Small gear motors turn the focus and iris rings of a sewer camera's lens. Each needs a gear on its 3 mm shaft, which has a flat and ends 7.5 mm in front of the motor's plate. It drives an aluminium ring gear with 78 teeth of module 0.5, whose 3 mm face is centred 8.8 mm in front of that plate, on an axis 26 mm from the shaft. Two screws hold the motor to the plate, 4.5 mm either side of the shaft; their heads are 3 mm across and stand 1.6 mm out of the plate. The motor gives 0.05 N m in steady work and 0.17 N m when it stalls on an end stop, at about 20 rpm, dry. Nothing may reach more than 8 mm from the shaft's axis or 13 mm from the plate. Forty are needed a year.

The centre distance fixes the teeth: 26 mm with 78 teeth of module 0.5 leaves 26 teeth, a 3:1 reduction. The tips are 14 mm across, 1 mm inside the room on every side.

Free-cutting brass hobs cleanly and runs dry against aluminium. At a stall the teeth push with 0.17 / 0.0065 = 26 N, which is little for a 3 mm mesh. They are thinned slightly for backlash.

The toothed part is 5 mm wide, so it covers the ring's 3 mm face with 1 mm over at each end, and small errors in setting do the mesh no harm.

The shaft ends almost where the mesh begins. So a 9 mm hub, 4.5 mm long, sits behind the teeth, where there is shaft to grip. It has an M2 set screw that bears on the flat. The bore is reamed to 3.02 mm to keep the teeth true.

The hub's back lies 8.8 - 2.5 - 4.5 = 1.8 mm from the plate and turns over the motor's screw heads with only 0.2 mm between. So the pinion is set on a 0.2 mm feeler laid on those heads, with the shaft pushed in, before its set screw is tightened.

The part in FreeCAD (millimetres):

```python
"""Pinion. The hub's back is z = 0, 1.8 mm in front of the motor's plate; z points away from the motor."""

import math
import FreeCAD as App
import Part
from FreeCAD import Vector

GEAR_MODULE = 0.5
PINION_TEETH = 26
BACKLASH = 0.08
PINION_BORE, PINION_HUB, PINION_HUB_L, PINION_W = 3.02, 9, 4.5, 5


def polar(r, degrees):
    return Vector(r * math.cos(math.radians(degrees)), r * math.sin(math.radians(degrees)), 0)


def teeth(count, z):
    """Involute spur teeth at 20 degrees, with a tooth on +x."""
    pitch = GEAR_MODULE * count / 2
    base, tip, root = pitch * math.cos(math.radians(20)), pitch + GEAR_MODULE, pitch - 1.25 * GEAR_MODULE
    involute = lambda r: math.tan(a := math.acos(min(base / r, 1))) - a
    half = lambda r: math.degrees((math.pi * GEAR_MODULE / 2 - BACKLASH) / (2 * pitch) + involute(pitch) - involute(r) + (r == root) * 0.06 / root)
    edges = []
    for k in range(count):
        at = 360 * k / count
        for side in (-1, 1):
            edges.append(Part.Arc(*[polar(r, at + side * half(r)) for r in (root, pitch, tip)]).toShape())
        edges.append(Part.Arc(*[polar(tip, at + side * half(tip)) for side in (-1, 0, 1)]).toShape())
        edges.append(Part.Arc(*[polar(root, at + a) for a in (half(root), 180 / count, 360 / count - half(root))]).toShape())
    wheel = Part.Face(Part.Wire(Part.sortEdges(edges)[0]))
    return wheel.translated(Vector(0, 0, z))


count = PINION_TEETH
bore = PINION_BORE
hub = PINION_HUB
hub_l = PINION_HUB_L
width = PINION_W

gear = Part.makeCylinder(hub / 2, hub_l)
gear = gear.fuse(teeth(count, hub_l).extrude(Vector(0, 0, width))).removeSplitter()
gear = gear.cut(Part.makeCylinder(bore / 2, hub_l + width))
gear = gear.cut(Part.makeCylinder(1, hub, Vector(0, 0, hub_l / 2), Vector(0, 1, 0)))

result = gear
Part.show(result)
```
